We need a mount for the safety scanner on the front of the picking robot's hull. The scanner hangs below it and watches for people at shin height.

Take the scanner's axis, on its upper face, as datum; that face is 320 mm above the ground. The hull's flat steel front wall is 74 mm behind the axis. The scanner is 110 mm across and weighs 1.15 kg. It has two M6 threads, 12 mm deep, 35 mm to the left and right of the axis. It scans 275 degrees, 120 mm below its face, so nothing may hang down beside it.

Mud, rain and branches reach this spot, and sooner or later someone will step on the mount: allow 1 kN at its front edge. We build 20 a year.

The mount has to hold a light scanner but survive a boot, so the step sets its thickness. A flat plate of S235 is enough. It is laser-cut, welded to the hull's wall by its straight rear edge and powder-coated with the hull. Nothing reaches below the scanner's face, so the view stays free.

The plate is 130 mm wide, which covers the 110 mm scanner with 10 mm to spare on each side. From the wall to the front edge it measures 139 mm. With 1 kN there, the root sees 1,000 x 139 / (130 x 10² / 6) = 64 MPa at 10 mm thickness, well under the steel's 235 MPa.

Two 6.6 mm holes, 70 mm apart, take M6 x 20 screws from above. They leave 10 mm of thread in the scanner's 12 mm holes. The front corners are rounded by 30 mm so that branches slide off.

CAD program (FreeCAD, mm):

```python
"""Scanner plate. The front scanner hangs under it"""

import FreeCAD as App
import Part
from FreeCAD import Vector

CLEAR = {3: 3.4, 4: 4.5, 5: 5.5, 6: 6.6, 8: 9, 10: 11, 12: 13.5, 16: 17.5}  # ISO 273, medium


def grid(us, vs):
    return [(u, v) for u in us for v in vs]


PIVOT_Y = (2420, 4660)
HULL_END_T = 12
HULL_Y = (PIVOT_Y[0] + HULL_END_T / 2, PIVOT_Y[1] - HULL_END_T / 2)
FRONT_SCANNER_AT, FRONT_SCANNER_HOLES, SCANNER_PLATE_T = (390, 2340, 320), grid((-35, 35), [0]), 10  # it scans 200 above the ground


def drill(shape, d, spots, depth):
    return shape.cut([Part.makeCylinder(d / 2, depth, Vector(x, y, 0)) for x, y in spots])


wall = HULL_Y[0] - HULL_END_T - FRONT_SCANNER_AT[1]
p = Part.makeBox(2 * 65, wall + 65, SCANNER_PLATE_T, Vector(-65, -65, 0))
corners = [e for e in p.Edges if e.BoundBox.ZLength > SCANNER_PLATE_T / 2 and e.CenterOfMass.y < 0]
p = p.makeFillet(30, corners)
p = drill(p, CLEAR[6], FRONT_SCANNER_HOLES, SCANNER_PLATE_T)

result = p
Part.show(result)
```
